- Turns one finger of a robot claw and, through teeth, an opposite crank that moves the other finger.
- Datum: the servo's axis. The crank lies flat on a servo horn with M3 threads 7 mm either side of the axis. A screw head, 5.6 mm across, stands in the middle.
- The finger's M3 pin is 31 mm from the axis.
- The opposite crank's axis is 27 mm away; it must turn equally far, the other way.
- Travel: 66 degrees. At the closed end the arm stands square to the line between the axes, and it opens away from the other crank.
- The two axes may come 0.25 mm closer than nominal.
- Torque: up to 0.92 N m at stall, all of it through the teeth if only the far finger is blocked.
- 5,000 a year; dry, no lubrication.

Lever and gear can be one flat piece, blanked with its teeth from 2.5 mm 5052 strip. Hobbing a separate gear would add a part and a joint.

Equal motion on 27 mm centres means a pitch radius of 13.5 mm. I choose 18 teeth of module 1.5. Their spaces are about 2.5 mm wide at the pitch line, the same as the sheet's thickness; at module 1 they would be 1.7 mm, a weak punch for this sheet. The full torque puts 68 N on a tooth at the pitch line. If one tooth takes it all at its tip, 62 N acts across the tooth, 3.1 mm above a root 2.26 mm thick: about 90 MPa. The roots have no fillets, so the stress peaks higher in their corners, but strip of temper H32 yields at 160 MPa or more, and a stall doesn't bend the tooth.

Contact moves from 90 to 156 degrees from the arm, so teeth are needed only there. Eight, from 40 to 180 degrees, cover it with some to spare. Backlash of 0.25 mm lets the centres close by 0.34 mm before the teeth bind.

The arm is 8.5 mm wide. A 7.5 mm centre hole clears the screw head, and the horn and pin holes are 3.1 mm, close on M3.

CAD program (OpenSCAD, mm):

```openscad
// Drive crank.

$fn = 96;

M3_CLOSE = 3.1;  // a hole in which the screw is a pivot or locates a part
PATTERN_R = 7;
CLAW_T = 2.5;
MODULE = 1.5;
GEAR_TEETH = 18;
SECTOR_TEETH = 8;
PRESSURE_ANGLE = 20;
BACKLASH = 0.25;  // the centres may close by 0.34 before the teeth bind
GEAR_X = MODULE * GEAR_TEETH / 2;
FIRST_TOOTH = 40;  // degrees from the drive crank's arm
CRANK_L = 31;
CRANK_W = 8.5;
SIGHT_D = 7.5;

function polar(r, angle) = r * [cos(angle), sin(angle)];

function degrees(a) = a * 180 / PI;

function involute(a) = degrees(tan(a)) - a;

// The point at radius r on an involute flank of a tooth that points along +x.
function flank(r) =
    let (
        base = GEAR_X * cos(PRESSURE_ANGLE),
        half = 90 / GEAR_TEETH - degrees(BACKLASH / 4 / GEAR_X) + involute(PRESSURE_ANGLE)
    )
    polar(r, half - involute(acos(min(base / r, 1))));

// Points on the arc from a through b to c.
function arc(a, b, c, steps = 12) =
    let (
        u = b - a,
        v = c - a,
        centre = a + [v.y * (u * u) - u.y * (v * v), u.x * (v * v) - v.x * (u * u)] / (2 * cross(u, v)),
        r = norm(a - centre),
        start = atan2(a.y - centre.y, a.x - centre.x),
        end = atan2(c.y - centre.y, c.x - centre.x)
    )
    [for (i = [0:steps]) centre + polar(r, start + (end - start) * i / steps)];

module tooth(root, tip) {
    side = concat(
        [flank(root - 0.5)],
        arc(flank(GEAR_X - MODULE / 2), flank(GEAR_X + MODULE / 4), flank(tip))
    );
    polygon(concat(
        side,
        [for (i = [len(side) - 1:-1:0]) [side[i].x, -side[i].y]]
    ));
}

// A disc with a toothed sector, and an arm along +x.
module crank_outline(first_tooth) {
    root = GEAR_X - 1.25 * MODULE;
    tip = GEAR_X + MODULE;
    pitch = 360 / GEAR_TEETH;

    circle(root);
    for (i = [0:SECTOR_TEETH - 1])
        rotate(first_tooth + i * pitch)
            tooth(root, tip);
    hull()
        for (x = [0, CRANK_L])
            translate([x, 0])
                circle(d = CRANK_W);
}

linear_extrude(CLAW_T)
    difference() {
        crank_outline(FIRST_TOOTH);
        circle(d = SIGHT_D);
        for (x = [PATTERN_R, -PATTERN_R, CRANK_L])
            translate([x, 0])
                circle(d = M3_CLOSE);
    }
```
